This is the outer tube of a platform's telescopic leg; 30 a year. Measure Z from its lower end.

It stands on a collar's ledge, in a 129.5 mm bore that reaches up to Z 86 and is relieved to 146 mm from Z 10 to 63. A guide head with a 124.26 mm spigot enters the upper end by 109 mm, and its shoulder lies on the end face at Z 1,560. Both neighbours can be drilled to suit your fixing.

A PTFE-bronze guide ring, made for a 124 mm bore, slides inside at 2.2 m/s; its lower edge comes down to Z 195 at the end of the stroke. A runaway pulls the head upward with 30 kN.

Things must pass the wall:
- at 180°, M12 switches at Z 23 and 1,467;
- at 0°, 160° and 200°, air ways of 20 mm at Z 46;
- at 0°, 90° and 270°, grease nipples at Z 1,502, whose socket needs a 16 mm hole;
- at 0°, a grease gun's 15.5 mm coupler at Z 226.

The hall is dusty.

The guide ring wants a smooth, hard bore 1.5 m long, which is costly to machine. Drawn 6061 cylinder tube of 130 × 3 mm brings the 124 mm bore from stock. It is sawn to 1,560 mm, drilled, hard anodised and painted outside.

Nothing is welded on, since heat would soften and bend it. Only the ends are ground true to the bore: outside to 129.46 mm over the lowest 87 mm, inside to 124.3 mm over the top 110. Each seat has 0.04 mm of play for retaining compound.

Eight holes at each end take screws in shear: 7.2 mm at Z 74 and 10.2 mm at Z 1,534. The upper row is the weakest section. A wall of 2.85 mm less eight holes leaves about 906 mm², so 30 kN makes 33 MPa.

The grease gun's hole is 20 mm wide and ends at Z 236, but the guide ring's lower edge comes down to Z 195, so the ring runs over the hole near the end of the stroke. A sharp inner edge would shave the ring, so the hole's is rounded by 0.5 mm before the tube is anodised. Between greasings, a ribbed 20 mm plug keeps the dust out; its shank is 2.8 mm long in the 3 mm wall, and so stops short of the bore.

CAD program (FreeCAD, mm):

```python
"""Tube."""

import FreeCAD as App
import Part
from FreeCAD import Vector

STROKE = 500  # each way from mid
RUN = 0.04  # off the diameter of the tube's lower seat, as play in the collar
BREAK = 1  # each ground seat runs so far past its neighbour
CLEAR = {4: 4.5, 5: 5.5, 6: 6.6, 8: 9, 10: 11, 12: 13.5}
THRUST_TOP = 336
TUBE_Z = 354
COLLAR_TOP = 440
TUBE_TOP = 1914
LOWER_PORTS, UPPER_SWITCH, UPPER_PORTS = 400, 1821, 1856
CAP_H = 16
SHIM_T = 1
CAP_Z = THRUST_TOP + SHIM_T
CAP_TOP = CAP_Z + CAP_H
TUBE_D, TUBE_BORE = 130, 124
NIPPLE_ROOM = 16
GUN_ROOM = 20
GUN_EDGE = 0.5  # rounds the inner edge of the grease gun's hole, as the guide ring runs over it
TUBE_SEAT = 129.5
HEAD_SEAT = 124.3
DOG_Z = 428
DOG_HOLE = 7.2
HEAD_SCREW_Z, HEAD_SINK = 1888, (10.2, 6)  # the heads of the guide head's M6 stand half in it and half in the tube's wall, flush
END_ANGLES = [22.5 + 45 * k for k in range(8)]
VENT_ANGLES = (0, 160, 200)
VENT_WAY = 20
TRIP = 24
LOWER_BUFFER = (110, 50, 20)
LOWER_CRUSH = (110, 50, 140)
PAN_FLOOR = 3
LOWER_SWITCH = CAP_TOP + TRIP
NUT_FLANGE_T = 14
CARRIER_Z = CAP_TOP + PAN_FLOOR + LOWER_BUFFER[2] + LOWER_CRUSH[2] + STROKE
CARRIER_FLOOR = 14
NUT_Z = CARRIER_Z + CARRIER_FLOOR
NIPPLE_Z, GREASE_AT = NUT_Z + NUT_FLANGE_T / 2, -457  # the grease gun's hole is in front of the ball nut's nipple when the leg is 457 shorter than at mid
HEAD_Z = 1805
HEAD_NIPPLES = (0, 90, 270)


def section(points):
    """Half the section of a turned piece, to revolve about Z."""
    outline = [Vector(d / 2, 0, z) for d, z in points]
    return Part.Face(Part.makePolygon(outline + outline[:1]))


def radial(angle, r, z):
    """A place on a round piece, with its Z pointing outward."""
    turn = App.Placement(Vector(0, 0, 0), App.Rotation(Vector(0, 0, 1), angle))
    return turn * App.Placement(Vector(r, 0, z), App.Rotation(Vector(0, 1, 0), 90))


TUBE_L, TUBE_FOOT, TUBE_HEAD = TUBE_TOP - TUBE_Z, COLLAR_TOP - TUBE_Z + BREAK, HEAD_Z - TUBE_Z - BREAK
TUBE_TURNED = [(TUBE_BORE, 0), (TUBE_SEAT - RUN, 0), (TUBE_SEAT - RUN, TUBE_FOOT), (TUBE_D, TUBE_FOOT), (TUBE_D, TUBE_L), (HEAD_SEAT, TUBE_L), (HEAD_SEAT, TUBE_HEAD), (TUBE_BORE, TUBE_HEAD)]
TUBE_PORTS = [(180, LOWER_SWITCH, NIPPLE_ROOM), (180, UPPER_SWITCH, CLEAR[12]), (0, NIPPLE_Z + GREASE_AT, GUN_ROOM), *[(angle, UPPER_PORTS, NIPPLE_ROOM) for angle in HEAD_NIPPLES],
              *[(angle, LOWER_PORTS, VENT_WAY) for angle in VENT_ANGLES], *[(angle, z, d) for angle in END_ANGLES for z, d in ((DOG_Z, DOG_HOLE), (HEAD_SCREW_Z, HEAD_SINK[0]))]]

half = section(TUBE_TURNED).rotated(Vector(0, 0, 0), Vector(0, 0, 1), 45)  # begun at 45 degrees, so that the faces' seam misses all holes
part = half.revolve(Vector(0, 0, 0), Vector(0, 0, 1), 360)
for angle, z, d in TUBE_PORTS:
    hole = Part.makeCylinder(d / 2, 20, Vector(0, 0, -10))
    part = part.cut(hole.transformed(radial(angle, TUBE_D / 2, z - TUBE_Z).toMatrix()))
gun_z = NIPPLE_Z + GREASE_AT - TUBE_Z
gun_edges = [e for e in part.Edges if abs(e.CenterOfMass.z - gun_z) < GUN_ROOM]
part = part.makeFillet(GUN_EDGE, [e for e in gun_edges if 0 < e.CenterOfMass.x < TUBE_BORE / 2 + GUN_EDGE])  # only the edge in the bore

result = part
Part.show(result)
```
